The dome camera at the bow of a hull crawler needs protection from lines that sweep in from the side. Design a guard for one flank; the same piece must suit the other, so 20 a year.

Datum: the dome's centre. The dome has a radius of 47 mm and its bezel one of 53 mm. An upright plastic frame plate, 20 mm thick, has its inner face 122 mm to the side. It takes two M6 bolts: one 84 mm aft and 42 mm up, the other 54 mm aft and 30 mm up. Along the line of those bolts, the frame plate ends 47 mm from the first.

The guard must reach ahead of the bezel but stay behind the float's bow, 84 mm ahead of the datum. A line may pull on its tip with 100 N sideways. The camera also looks out to the side, so block as little as possible. Sea water.

A flat bar along the line of the two bolts already points forward and down past the dome, so no bend is needed. Flat and symmetrical, it also fits either side. It is laser cut from 316 and passivated.

The bar is 172 mm long and 32 mm wide, with fully round ends that do not hook a line. Its tip reaches about 62 mm ahead of the dome's centre, 9 mm beyond the bezel and well behind the bow. Seen from the lens it hides a band of about 16°.

The sideways pull sets the thickness. Pulled inward, the bar lifts off the frame plate and hangs on its front bolt, 124 mm from the tip, so 100 N gives 12.4 N m. On (32 − 6.6) × 6² / 6 = 152 mm³ that is 81 MPa. With 3 mm sheet it would be 325 MPa and the blade would stay bent.

Two 6.6 mm holes, 32 mm apart, take the bolts.

The part in build123d (millimetres):

```python
"""Guard blade, drawn flat. The origin is the centre of the first (aft) bolt's hole, not the dome's; x runs along the bar to its tip, z through its thickness."""

from functools import cache
from build123d import *

BLADE_L = 140
BLADE_W = 32
BLADE_T = 6
BLADE_BOLTS = (0, 32)
CLEARANCE = {1.6: 1.8, 2: 2.4, 2.5: 2.9, 3: 3.4, 4: 4.5, 5: 5.5, 6: 6.6, 8: 9, 10: 11}


def guard_blade_flat():
    with BuildSketch() as flat:
        with Locations((BLADE_L / 2, 0)):
            SlotCenterToCenter(BLADE_L, BLADE_W)
        with Locations(*[(d, 0) for d in BLADE_BOLTS]):
            Circle(CLEARANCE[6] / 2, mode=Mode.SUBTRACT)
    return flat.sketch


@cache
def make_guard_blade():
    with BuildPart() as blade:
        extrude(guard_blade_flat(), BLADE_T)
    return blade.part


result = make_guard_blade()
```
